Both ends of a screw-driven slide need a soft stop, 600 pieces a year in all, that keeps metal from meeting metal when the motor pushes with 1,790 N, to which a 200 N load adds at the lower end. Each sits round a turning 10 mm screw on the 19.4 mm face of a housing's nose, in a seat 16.4 mm across and 1.5 deep that widens to 17.1 mm over its last 0.7 mm; from that face the slider's flat steel plate should first be met at 3.5 mm, and the channel floor lies 10 mm from the screw's axis. The lower one must also pass over a 12 mm spacer on the screw when its housing is fitted. It must go in by hand and stay there, in clean air at up to about 60 °C.

A ring that has to yield, snap in and survive repeated hits suits a moulded elastomer. I choose TPU of 95 Shore A; one small mould makes all 600.

The head is 19 mm across and 3.5 high, which keeps it 0.5 mm off the channel floor. Its face has 157 mm² (18.8 mm outside, 12.4 inside), so 1,990 N presses with 13 MPa. I estimate about 2 mm of squeeze, to be tested.

The foot fills the 16.4 mm seat. A bead of 17 mm, 0.6 long, snaps into the groove, and at 0.3 mm a side it can be stripped from the mould without a slide.

The bore narrows from 13 to 12.4 mm and the head tapers by 0.2 mm for release. At 12.4 mm it passes the spacer with 0.2 mm a side. The 1.2 mm left round the screw gives the material somewhere to bulge, but not room for all of it: 2 mm of squeeze pushes about 310 mm³ aside, and the gap beside the squeezed head holds about 70 mm³. The rest must go outward, where it meets the channel floor after 0.5 mm, so the test must also show whether the bore stays off the turning screw.

The model, in CadQuery:

```python
"""Bumper. Its foot snaps into a housing's nose, and its head lies on the nose's face.

z = 0 is the seat's floor, so the nose's face is at z = 1.5; the slider comes from +Z.
"""

import cadquery as cq

MOULD_PLAY = 0.1
BUMPER_HEAD_D, BUMPER_HEAD_L = 19, 3.5
BUMPER_D, BUMPER_SEAT, BUMPER_BORE, BUMPER_FACE_BORE = 16.4, 1.5, 13, 12.4
BEAD_D = 17
BEAD_L = 0.6

result = (
    cq.Workplane("XZ")
    .moveTo(BUMPER_BORE / 2, 0)
    .lineTo(BEAD_D / 2, 0)
    .lineTo(BEAD_D / 2, BEAD_L)
    .lineTo(BUMPER_D / 2, BEAD_L)
    .lineTo(BUMPER_D / 2, BUMPER_SEAT)
    .lineTo(BUMPER_HEAD_D / 2, BUMPER_SEAT)
    .lineTo(BUMPER_HEAD_D / 2 - MOULD_PLAY, BUMPER_SEAT + BUMPER_HEAD_L)
    .lineTo(BUMPER_FACE_BORE / 2, BUMPER_SEAT + BUMPER_HEAD_L)
    .close()
    .revolve(360, (0, 0, 0), (0, 1, 0))
)
```
